- Takes motion from a toy car's rear axle to the coloured gears on its flank; one on each end of the axle.
- Datum: the inner face of the mating gear, z = 0, outward positive.
- Mating gear: nylon, 28 teeth, module 1, 20°, from z = 0 to 4, at 21.25 mm. It should turn at half the axle's speed.
- Axle: steel, 3 mm and knurled here. Toward the bearing it widens in a cone, from 3 mm at z = -0.05 to 3.5 mm at z = -0.48. Its outer end is 2.5 mm, with a knurl 2.7 mm across that must pass through untouched.
- The axle's plain bearing ends at z = -0.5; the pinion may touch it when the axle floats, but only near the axle.
- Turns at up to 264 rpm both ways. Carries only the friction of the display gears.
- It must not slip on the axle.
- 400,000 a year.

Half speed against 28 teeth means 14 teeth of module 1. The mate is nylon, so acetal is the better partner, and it is stiff enough to hold a press fit under this light load.

The bore is 2.9 mm on a 3 mm knurled seat, so the knurl bites, while the axle's 2.7 mm outer knurl passes freely. A 0.3 mm chamfer leads the axle in and makes room for the end of its cone, which reaches 0.25 mm into the boss.

The pinion is 5.4 mm wide against the mate's 4 mm, which gives the bore a longer grip. On the inner side a boss 5.6 mm across stands 0.3 mm proud. It leaves 0.2 mm to the bearing and is the only part that can rub there.

A solid gear this thick would sink as it cools. A ring 3.4 mm deep is therefore cored from the inner face between hub and teeth, which leaves a rim of about 1 mm under the roots.

The part in FreeCAD (millimetres):

```python
"""Axle pinion."""

import math
import FreeCAD as App
import Part
from FreeCAD import Vector

TIGHT = 0.05
END_PLAY = 0.2
LEAD_IN = 0.3
SEAT_D = 3


def polar(r, degrees, about=(0, 0)):
    return about[0] + r * math.cos(math.radians(degrees)), about[1] + r * math.sin(math.radians(degrees))


JOURNAL_Y = 28.8
COARSE = 1
SMALL_TEETH = 14
SMALL_W = 5.4
FLANK_Y = 29.3


def tan(degrees):
    return math.tan(math.radians(degrees))


def pins(places, d, start, end, draft):
    """Round bosses or holes from one level to another, d across at the start and narrowing by the draft."""
    way, length = Vector(0, 0, math.copysign(1, end - start)), abs(end - start)
    if draft:
        return [Part.makeCone(d / 2, d / 2 - length * tan(draft), length, Vector(u, v, start), way) for u, v in places]
    return [Part.makeCylinder(d / 2, length, Vector(u, v, start), way) for u, v in places]


def holes(places, d, start, end, lead_in=0.0):
    """Straight cored holes, with a chamfer at the start."""
    tools = pins(places, d, start, end, 0)
    if lead_in:
        tools += pins(places, d + 2 * lead_in, start, start + math.copysign(lead_in, end - start), 45)
    return tools


def gear_outline(module, teeth):
    """Involute teeth of 20 degrees with round roots, the first one on +x, thinned for backlash."""
    pitch, angle = module * teeth / 2, math.radians(20)
    base, tip, root = pitch * math.cos(angle), pitch + module, pitch - module * 1.25
    involute = lambda a: math.tan(a) - a
    half = lambda r: math.degrees((math.pi / 2 - 0.09) / teeth + involute(angle) - involute(math.acos(min(base / r, 1))))
    foot = max(base, root + 0.35 * module)
    flank = [foot, (foot + tip) / 2, tip]
    edges = []
    for k in range(teeth):
        at = lambda r, side, k=k: Vector(*polar(r, 360 * k / teeth + side * half(r)), 0)
        edges.append(Part.Arc(*(at(r, -1) for r in flank)).toShape())
        edges.append(Part.LineSegment(at(tip, -1), at(tip, 1)).toShape())
        edges.append(Part.Arc(*(at(r, 1) for r in flank[::-1])).toShape())
        edges.append(Part.Arc(at(foot, 1), at(root, 0, k + 0.5), at(foot, -1, k + 1)).toShape())
    return Part.Face(Part.Wire(edges))


def small_gear(width, hub_r):
    """Fourteen teeth on a rim, cored from behind down to the web."""
    blank = gear_outline(COARSE, SMALL_TEETH).extrude(Vector(0, 0, width))
    core = Part.makeCone(4.7, 4.6, width - 2).cut(Part.makeCone(hub_r, hub_r + 0.1, width - 2))
    return blank.cut(core)


gear = small_gear(SMALL_W, 2.8)
gear = gear.fuse(pins([(0, 0)], 5.6, 0, JOURNAL_Y + END_PLAY - FLANK_Y, 0)).removeSplitter()
gear = gear.cut(holes([(0, 0)], SEAT_D - 2 * TIGHT, JOURNAL_Y + END_PLAY - FLANK_Y, SMALL_W, lead_in=LEAD_IN))

result = gear.removeSplitter()
Part.show(result)
```
